Underside and frame of a toy's spinning top; it ends in the point the toy spins on. Datum: spin axis at floor level, z up, mm.

- Point: z 17.7.
- Flywheel: Ø31, z 26–33, lower corner bevelled 3.3 × 2.6.
- Ball bearing: Ø5 × 2.5, standing at z 23, inner ring Ø3.
- Gear plate: z 33.5, pegs Ø1.6 × 1.5 at (±10.7, ±14.3).
- Gear cover: z 38.2, Ø1.7 screws at ±(4.5, 17.4), propped at (9, −18.6).
- Lid: Ø1.7 screws at (±17.5, ±11), seats z 42.
- Belt: bore Ø47 from z 40.3, flange resting at z 41.5.
- Legs at (±18.7, 0): pegs Ø3.7 up to z 33.3, shoulders rising outward at 25° through z 26.3, O-rings 3.2 × 1 at z 30.55. Lid tubes Ø5.8 end at z 31.15.
- Strap along x, right through: y 5.8–8.7, z 34.9–37.9.

Table drops; 200,000 a year.

Everything in the top stands on this piece, so it is one ABS injection moulding, drawn along the spin axis with 1.2 mm walls. That direction suits the bosses, posts and bearing seat, which all open upward.

The strap's holes lie across the draw. Each is made where a notch from below, outside, meets one from above, inside, so the tool needs no slides.

The bearing seat is 4.96 mm for a light press. Below it a 4 mm relief keeps the inner ring free. The point is moulded on, about 3.2 mm across with a ball end; it will wear, but it costs nothing extra.

The leg sockets are 3.8 mm at the mouth and narrow upward for draft. Between the O-ring's groove and the flywheel there is only 0.6 mm, too little for a wall, so the groove is open on that side. It is also open above, where the lid's tube closes it. The socket bosses are cut back to Ø31.7 round the flywheel. Screw bosses are 3.8 mm with 1.36 mm pilots.

The model, in FreeCAD:

```python
"""Bowl."""

import math

import FreeCAD as App
import Part
from FreeCAD import Vector

WALL, DRAFT, CORE_DRAFT = 1.2, 1.0, 0.6
PLAY = 0.2
PIN_PLAY = 0.15
SEAT = 0.1
PRESS = 0.08
ROOM = 0.3  # between moulded faces that several tolerances lie between
PILOT = 0.8  # a tapping screw's hole, as a share of its size
UP = Vector(0, 0, 1)
DOWN = Vector(0, 0, -1)
SIDES = (1, -1)
BELT_BOTTOM = 40.3
BELT_TOP = 43.9
RIM_R = 23.3
LIP_TOP = 41.5
BOWL_R, BOWL_BOTTOM, BOWL_KNEE, TIP_D, TIP_Z = 23.4, 21, (16.2, 27), 3.2, 17.7
LEG_X, HIP_Z, HIP_SLOPE, HIP_D, HIP_IN = 18.7, 26.3, 25, 8.7, 13.8
PEG_D = 3.7
PEG_ROOT = 24.3
GRIP_RING = (3.2, 1)
GRIP_Z = 30.55
GROOVE_W = 1.2
SOCKET_BOSS_D = 7.8
TUBE_D = 5.8
DECK_SCREWS = [(a * 17.5, b * 11) for a in SIDES for b in SIDES]
DECK_SCREW = (1.7, 6)
DECK_BOSS_Z = 42
DECK_BOSS_D = 3.8
DECK_PILOT_L = 5.5
MODULE = 0.6
RACK_Y = 6.4
FLYWHEEL_D = 31
BEARING_D = 5
BEARING_W = 2.5
RING_D = 3
LOWER_BEARING_Z = 23
CARRIER_Z = 33.5
COVER_Z = 38.2
CARRIER_TOP = CARRIER_Z + WALL
POSTS = [(a * 10.7, b * 14.3) for a in SIDES for b in SIDES]
POST_D = 3.6
POST_PEG_D = 1.6
POST_PEG_L = 1.5
COVER_SCREWS = [(s * 4.5, s * 17.4) for s in SIDES]
FRONT_REST = (9, -18.6)
REST_D = 2.4
CORD_BACK = 2.3
CHANNEL = (RACK_Y - MODULE - ROOM, RACK_Y + CORD_BACK + SEAT)
SLOT_X, SLOT_LEAN = 19.5, 3


def tan(degrees):
    return math.tan(math.radians(degrees))


def oblong(u0, u1, v0, v1, z):
    return Part.makePolygon([Vector(u0, v0, z), Vector(u1, v0, z), Vector(u1, v1, z), Vector(u0, v1, z), Vector(u0, v0, z)])


def peg(at, way, d, length, draft=0.0, lead=0.0, ball=False):
    """A round pin, or the core of a hole: d across at its root, narrowing by the draft, chamfered or domed at its tip."""
    r = d / 2 - length * tan(draft)
    short = r if ball else lead
    corners = [Vector(0, 0, length), Vector(0, 0, 0), Vector(d / 2, 0, 0), Vector(r, 0, length - short)]
    if lead:
        corners.append(Vector(r - lead, 0, length))
    if ball:
        half = r * math.sqrt(0.5)
        tip = Part.Arc(corners[-1], Vector(half, 0, length - r + half), corners[0]).toShape()
    else:
        tip = Part.makeLine(corners[-1], corners[0])
    profile = Part.Wire(Part.makePolygon(corners).Edges + [tip])
    pin = Part.Face(profile).revolve(Vector(0, 0, 0), UP, 360)
    pin.Placement = App.Placement(Vector(*at), App.Rotation(UP, way))
    return pin


def mouth(at, way, d, lead=0.3):
    """The lead-in of a hole."""
    return Part.makeCone(d / 2 + lead, d / 2 - 0.1, lead + 0.1, Vector(*at), way)


def dish(inset, top):
    """The bowl's body of revolution, set in by a wall, and straight from the belt upward."""
    knee = Vector(BOWL_KNEE[0] - 0.66 * inset, 0, BOWL_KNEE[1] + 0.75 * inset)
    start = Vector(1, 0, BOWL_BOTTOM + inset)
    belt = Vector(BOWL_R - inset, 0, BELT_BOTTOM)
    corners = [belt]
    if top > BELT_BOTTOM:
        corners.append(Vector(BOWL_R - inset, 0, top))
    corners += [Vector(0, 0, top), Vector(0, 0, BOWL_BOTTOM + inset), start]
    profile = Part.Wire([Part.Arc(start, knee, belt).toShape()] + Part.makePolygon(corners).Edges)
    return Part.Face(profile).revolve(Vector(0, 0, 0), UP, 360)


def hip_plane(x):
    """The slanted joint between a leg and its block; it clocks the shoe."""
    return App.Placement(Vector(x, 0, HIP_Z), App.Rotation(Vector(0, 1, 0), -HIP_SLOPE))


def block_outline(r, z):
    x0, x1 = HIP_IN + HIP_D / 2, LEG_X
    return Part.Wire([
        Part.makeLine(Vector(x0, -r, z), Vector(x1, -r, z)),
        Part.Arc(Vector(x1, -r, z), Vector(x1 + r, 0, z), Vector(x1, r, z)).toShape(),
        Part.makeLine(Vector(x1, r, z), Vector(x0, r, z)),
        Part.Arc(Vector(x0, r, z), Vector(x0 - r, 0, z), Vector(x0, -r, z)).toShape(),
    ])


def mirrored(shape):
    return shape.mirror(Vector(0, 0, 0), Vector(1, 0, 0))


def cord_notch(outside):
    """The ripcord's slot is where a notch from below, outside, meets one from above, inside."""
    z0, z1 = (26, COVER_Z) if outside else (LIP_TOP + 2, CARRIER_TOP)
    x = lambda z: SLOT_X + (z - CARRIER_TOP) * tan(SLOT_LEAN)
    far, flare = (27, 0.2) if outside else (16, 0.1)
    ends = [oblong(x(z), far, CHANNEL[0] - more, CHANNEL[1] + more, z) for z, more in ((z0, flare), (z1, 0))]
    return Part.makeLoft(ends, True, True)


def ring_pocket(side):
    """The groove of a leg's grip ring, open above for the deck's tube, and toward the flywheel, where no wall has room."""
    x, bottom, (bore, cord) = side * LEG_X, GRIP_Z - GROOVE_W / 2, GRIP_RING
    groove = peg((x, 0, bottom), UP, bore + 2 * cord, GROOVE_W)
    tube = peg((x, 0, bottom + GROOVE_W - PIN_PLAY), UP, TUBE_D, BELT_BOTTOM - bottom, -0.5)
    opening = Part.Face(oblong(x, x - side * SOCKET_BOSS_D / 2, -1.4, 1.4, bottom)).extrude(Vector(0, 0, 5))
    return groove.fuse([tube, opening]).removeSplitter()


inner = dish(WALL / 2, BELT_TOP)

block_top = BELT_BOTTOM - 0.8
block = Part.makeLoft([block_outline(HIP_D / 2, block_top), block_outline(HIP_D / 2 - 18 * tan(CORE_DRAFT), block_top - 18)], True, True)
above_hip = Part.makeBox(60, 60, 60, Vector(-30, -30, 0)).transformed(hip_plane(LEG_X).toMatrix())
block = block.common(above_hip).Solids[0]
hip_face = min(block.Faces, key=lambda f: f.CenterOfMass.z)
block = block.makeFillet(0.4, hip_face.Edges)

part = dish(0, BELT_BOTTOM)
part = part.fuse([block, mirrored(block)])
part = part.fuse(peg((0, 0, BOWL_BOTTOM + 0.5), DOWN, TIP_D + 0.1, BOWL_BOTTOM + 0.5 - TIP_Z, DRAFT, ball=True))
part = part.fuse(peg((0, 0, BELT_BOTTOM), UP, 2 * RIM_R, LIP_TOP - BELT_BOTTOM, lead=0.2)).removeSplitter()
part = part.cut(dish(WALL, BELT_TOP))

for s in SIDES:
    # Leg sockets, each with the pocket of its grip ring, and a pad behind each cord slot
    boss = peg((s * LEG_X, 0, GRIP_Z + GROOVE_W / 2 - PIN_PLAY), DOWN, SOCKET_BOSS_D, 7, -CORE_DRAFT).common(inner)
    part = part.fuse(boss.cut(peg((0, 0, BOWL_BOTTOM), UP, FLYWHEEL_D + 0.7, 12, -CORE_DRAFT)))
    part = part.cut(peg((s * LEG_X, 0, PEG_ROOT), UP, PEG_D + SEAT, GRIP_Z - PEG_ROOT, CORE_DRAFT))
    part = part.cut(ring_pocket(s))
    pad_ends = [
        oblong(s * (SLOT_X - WALL - more), s * (23 + more), CHANNEL[0] - WALL - more, CHANNEL[1] + WALL + more, z)
        for z, more in ((CARRIER_TOP, 0), (CARRIER_TOP - 7, 7 * tan(DRAFT)))
    ]
    part = part.fuse(Part.makeLoft(pad_ends, True, True).common(inner)).removeSplitter()

# Bosses for the screws of the deck and the gear cover, a rest for the cover, posts for the carrier and the lower bearing's seat
for at in [(x, y, DECK_BOSS_Z) for x, y in DECK_SCREWS] + [(x, y, COVER_Z) for x, y in COVER_SCREWS]:
    part = part.fuse(peg(at, DOWN, DECK_BOSS_D, 12, -CORE_DRAFT).common(inner))
    part = part.cut([peg(at, DOWN, PILOT * DECK_SCREW[0], DECK_PILOT_L, CORE_DRAFT), mouth(at, DOWN, PILOT * DECK_SCREW[0], 0.2)])
part = part.fuse(peg((*FRONT_REST, COVER_Z), DOWN, REST_D, 8, -CORE_DRAFT).common(inner))
for x, y in POSTS:
    part = part.fuse(peg((x, y, CARRIER_Z), DOWN, POST_D, 8, -DRAFT).common(inner))
    part = part.cut([peg((x, y, CARRIER_Z), DOWN, POST_PEG_D + PLAY / 2, POST_PEG_L + ROOM), mouth((x, y, CARRIER_Z), DOWN, POST_PEG_D + PLAY / 2, 0.2)])
seat_top = LOWER_BEARING_Z + BEARING_W
part = part.fuse(peg((0, 0, seat_top), DOWN, BEARING_D + 2 * WALL, seat_top - BOWL_BOTTOM - 1.1, -DRAFT))
part = part.cut([peg((0, 0, seat_top), DOWN, BEARING_D - PRESS / 2, BEARING_W), mouth((0, 0, seat_top), DOWN, BEARING_D)])
part = part.cut(peg((0, 0, LOWER_BEARING_Z), DOWN, RING_D + 1, LOWER_BEARING_Z - BOWL_BOTTOM - WALL, 5))
for outside in (True, False):
    notch = cord_notch(outside)
    part = part.cut([notch, mirrored(notch)])

result = part.removeSplitter()
Part.show(result)
```
